- This soft washer shuts off the water in a screw-down toilet valve.
- It sits in a pocket in the stem's end, 10.8 mm across and 2.4 mm deep. An M3 screw with a 5.6 mm head holds it through the centre.
- The seat is a flat brass land round an 8.2 mm bore, its edge rounded to 0.4 mm.
- The pocket's rim lands on that flat and stops the stem. The washer must be tight by then, and none of the washer may get under the rim.
- Peak pressure is 20 bar, in cold chlorinated water.
- The valve may stand open for years before it is shut by hand.

EPDM stands chlorinated water and recovers after a long squeeze. The washer is 3 mm thick in a 2.4 mm pocket, so it stands 0.6 mm proud. At 10.6 mm across, it has 0.1 mm of room all round.

A square edge would be caught between rim and land. A bevel of 1 mm x 45° takes it away: the face is only 8.6 mm across, and the bevel ends 0.4 mm inside the pocket. The face's edge meets the rounded seat first and is squeezed by 0.55 mm before metal touches metal, which is 18% of the thickness.

The washer is compression moulded. The mould parts at the back, so there is no flash on the bevel that seals.

The model, in CadQuery:

```python
"""Seat washer. z = 0 faces the seat. The bevel seals on the seat's edge and ends inside the pocket, so that the rim pinches no rubber against the land."""

import cadquery as cq

BIB_D = 3
WASHER_D = 10.6
WASHER_T = 3
WASHER_BEVEL = 1

washer = (
    cq.Workplane("XY")
    .circle(WASHER_D / 2)
    .circle(BIB_D / 2)
    .extrude(WASHER_T)
    .faces("<Z")
    .edges(cq.selectors.RadiusNthSelector(-1))
    .chamfer(WASHER_BEVEL)
)

result = washer
```
